Job: keep a 0.5 mm cord seated in the V groove of a measuring wheel, so that the wheel turns with it and the cord cannot jump out. The cord's working load goes into the wheel, not into your roller.

The roller's axis is parallel to the wheel's and 20.25 mm from it. The wheel has a 20 mm rim, and its 90-degree V has a rounded floor at 17.5 mm diameter. Your roller wears a standard 18 × 2 mm O-ring, which does the pressing, and turns on a 604 ball bearing (4 × 12 × 4 mm). Two more rollers stand across the cord with their rims 4.6 mm apart, and yours runs between them.

It turns at up to about 2 turns a second, indoors. 60 a year.

The roller is a plain ring turned from aluminium 6061. Rim, O-ring seat and bearing bore are cut in one chucking, so they run true to each other and the pressure on the cord stays even.

The rim is 20 mm across. Against the wheel's rim that leaves 0.25 mm, half the cord's thickness, so the cord cannot slip out. A width of 4 mm matches the bearing and leaves 0.3 mm to each cross roller.

The O-ring's seat is a round groove of 18.7 mm floor diameter, which stretches the ring by about 4% and holds it without glue. The ring then reaches to within about 0.17 mm of the V's floor, so it presses some 0.3 mm into its own rubber over the cord.

The bore is 12.03 mm, leaving a thin film for gluing the bearing in. The metal between bore and groove is still 3.3 mm thick.

The model, in CadQuery:

```python
"""Pinch roller."""

import cadquery as cq

BREAK = 0.3
ROLLER_D = 20
ROLLER_W = 4
ROLLER_GLUE = 0.03
TYRE_SEAT = 18.7
TYRE_T = 2
B604_D = 12


def make_idler_roller():
    return (
        cq.Workplane("XY", origin=(0, 0, -ROLLER_W / 2))
        .circle(ROLLER_D / 2)
        .circle((B604_D + ROLLER_GLUE) / 2)
        .extrude(ROLLER_W)
        .edges("%CIRCLE")
        .chamfer(BREAK)
    )


# seat of the tyre
tyre = (
    cq.Workplane("XZ")
    .moveTo((TYRE_SEAT + TYRE_T) / 2, 0)
    .circle(TYRE_T / 2)
    .revolve(360, (0, 0, 0), (0, 1, 0))
)

result = make_idler_roller().cut(tyre)
```
